The base of a large measuring machine is skirted by a steel waist rail with removable panels below it. This post props the rail wherever two panels meet, and holds the edges of both.

Datum: the floor, the seam between the panels, and the rail's outer face.
- Rail: underside 380 mm up, 50 mm deep, mild steel; the post becomes part of its frame.
- Panels: 60 to 378 mm up, with their backs 12 mm behind the rail's outer face.
- Each panel is held by M4 screws 10 mm from the seam, 100 and 338 mm up. They come out for service.
- Load: about 1,000 N down, with a person's weight on the rail.
- Dry room.
- 120 a year.

A length of 40 x 40 x 4 square hollow section does this, sawn to 380 mm. Mild steel welds straight to the rail. The load hardly matters: 1,000 N on about 550 mm² is under 2 MPa. The panel screws decide the section instead.

Both panels must bear on one flat face. With 6 mm outer corners, a 40 mm side has 28 mm of flat, so threads 10 mm either side of the seam still lie wholly on it. The 4 mm wall gives an M4 thread more than five turns, so the four holes are tapped directly and need no inserts.

The post's front face stands 12 mm behind the rail's, where the panels' backs lie. Its rear then stands 2 mm proud of the rail, which leaves a ledge for the weld. The ends are plain square cuts.

CAD program (build123d, mm):

```python
"""Joint post. Where two lower panels meet.

z = 0 is the floor and x = 0 the seam; y = 0 is the post's axis, 32 mm behind the rail's outer face.
"""

from typing import NamedTuple
from build123d import *

FRONT = (0, -1, 0)
UP = (0, 0, 1)
SKIN = 2
RAIL_Z = (380, 600)
END_RAIL_X = (240, 2060)
LOWER_Z, LOWER_INSET = (60, 378), 10
POST, POST_WALL = 40, 4
BASED = (Align.CENTER, Align.CENTER, Align.MIN)


def frame(at, z=UP, x=None):
    return Plane(at, x_dir=x, z_dir=z).location


def point(place, p):
    return tuple((place * Pos(*p)).position)


def way_of(place, way):
    return tuple(Vector(point(place, way)) - place.position)


def along(p, way, distance):
    return tuple(Vector(p) + Vector(way) * distance)


class Row(NamedTuple):
    """Screws or dowels of one size: the way that their heads look, what they pass before the thread, and their seats."""

    kind: str
    d: int
    length: int
    grip: float
    way: tuple
    seats: list

    def on(self, *places):
        return self._replace(way=way_of(places[0], self.way), seats=[point(place, s) for place in places for s in self.seats])

    def over(self, washer):
        return self._replace(grip=self.grip + washer[2], seats=[along(s, self.way, washer[2]) for s in self.seats])


def grid(xs, ys, zs):
    return [(x, y, z) for x in xs for y in ys for z in zs]


BUTTON = "Button screw"
PANEL_SCREWS_Z = (LOWER_Z[0] + 40, LOWER_Z[1] - 40)
FRONT_PANEL_SCREWS = Row(BUTTON, 4, 8, SKIN, FRONT, grid((END_RAIL_X[0] + 10, END_RAIL_X[1] - 10), [LOWER_INSET], PANEL_SCREWS_Z))


def holes(seats, way, d, depth, start=0):
    """Holes that go down from seats which look along the way."""
    with Locations(*(frame(along(seat, way, -start - depth), way) for seat in seats)):
        Cylinder(d / 2, depth, align=BASED, mode=Mode.SUBTRACT)


def rectangle(us, vs):
    return [(us[0], vs[0]), (us[1], vs[0]), (us[1], vs[1]), (us[0], vs[1])]


def prism(axis, span, outline, r=0, mode=Mode.ADD):
    """An outline in the other two axes, with corners of radius r, extruded over a span of this one."""
    plane = {"X": Plane.YZ.offset(span[0]), "Y": Plane.XZ.offset(-span[1]), "Z": Plane.XY.offset(span[0])}[axis]
    with BuildSketch(plane) as section:
        Polygon(*outline, align=None)
        if r:
            fillet(section.vertices(), r)
    extrude(section.sketch, span[1] - span[0], dir=plane.z_dir, mode=mode)


def tube(axis, span, us, vs, wall, r=None):
    """A length of rectangular hollow section, whose outer corners have the radius r."""
    r = r or tube_radius(wall)
    prism(axis, span, rectangle(us, vs), r)
    prism(axis, span, rectangle((us[0] + wall, us[1] - wall), (vs[0] + wall, vs[1] - wall)), max(r - wall, 0), Mode.SUBTRACT)


def tube_radius(wall):
    return wall + 2


columns = (-10, 10)

half = (-POST / 2, POST / 2)
with BuildPart() as post:
    tube("Z", (0, RAIL_Z[0]), half, half, POST_WALL)
    if columns:
        holes(grid(columns, [-POST / 2], PANEL_SCREWS_Z), FRONT, FRONT_PANEL_SCREWS.d, POST_WALL)

result = post.part
```
